An operator steers a suspended glass lifter by a bent handle of 16 mm round bar. Two of these posts, 85 mm to each side of the centre, hold its lower run off a steel box tube. The tube's upright wall is 40 mm high with 6 mm corner radii, and the handle's axis lies 64.5 mm in front of it and 15 mm above the tube's lower edge. The bar has a 6.6 mm cross hole, level and square to the wall, at each post. Allow for 200 N on one post in any direction. The handle must come off for transport; the tube holds vacuum, so its wall may not be pierced. That makes 120 a year.

The tube's wall has to stay whole, so the post is welded to it and only the handle's end is screwed. From 64.5 mm to the bar's axis I take off half the bar, which leaves a post 56.5 mm long.

A 200 N pull at the bar bends the post at the wall with 13 N m. In 14 mm round that is 48 MPa, low enough for S235 with a weld at the root. The diameter also suits the place: the post's lower edge lies 8 mm above the tube's edge, 2 mm clear of the 6 mm corner, so the post stands on flat wall. A 3 mm fillet weld runs 1 mm onto the curve there, where the wall has fallen back by less than 0.1 mm, and that does no harm.

I turn it from bright bar, faced square and with its edges broken by 0.5 mm. An M6 thread 18 mm deep in the free end takes a screw through the bar's cross hole. It is painted together with the tube.

The part in OpenSCAD (millimetres):

```openscad
// Handle post.

$fn = 96;

TANK_W = 120;
TANK_Y = -197;
BOX_H = 200;
BOX_DEEP = 126;
BOX_BACK = -165;
BOX_T = 2;
PANEL_LEAN = 9.5;
BOX_TOP_DEEP = BOX_DEEP - BOX_H * tan(PANEL_LEAN);
PANEL_Y = BOX_BACK - (BOX_DEEP + BOX_TOP_DEEP) / 2 - BOX_T * cos(PANEL_LEAN);  // the middle of its outer face
HANDLE_D = 16;
HANDLE_OUT = 24;
HANDLE_LOW = -131;
HANDLE_POST_D = 14;
HANDLE_BAR_Y = PANEL_Y + HANDLE_LOW * sin(PANEL_LEAN) - HANDLE_OUT * cos(PANEL_LEAN);
HANDLE_POST_L = TANK_Y - TANK_W / 2 - HANDLE_BAR_Y - HANDLE_D / 2;
LEAD_IN = 0.5;
THREAD_D = 6;
PITCH = 1;
THREAD_DEPTH = 18;
eps = 0.01;

// A cylinder about z with both rims chamfered.
module shank(d, l, c) {
    rotate_extrude()
        polygon([
            [0, 0], [d / 2 - c, 0], [d / 2, c],
            [d / 2, l - c], [d / 2 - c, l], [0, l]
        ]);
}

// A blind tapped hole down from z = 0 that ends in the drill's point.
module tapped(d, pitch, depth) {
    core = d - pitch;  // the tap drill of the thread
    drilled = depth + 3 * pitch;
    rotate_extrude()
        polygon([
            [0, eps], [0, -drilled - 0.3 * core], [core / 2, -drilled],
            [core / 2, -depth], [d / 2, -depth], [d / 2, eps]
        ]);
}

difference() {
    shank(HANDLE_POST_D, HANDLE_POST_L, LEAD_IN);
    translate([0, 0, HANDLE_POST_L])
        tapped(THREAD_D, PITCH, THREAD_DEPTH);
}
```
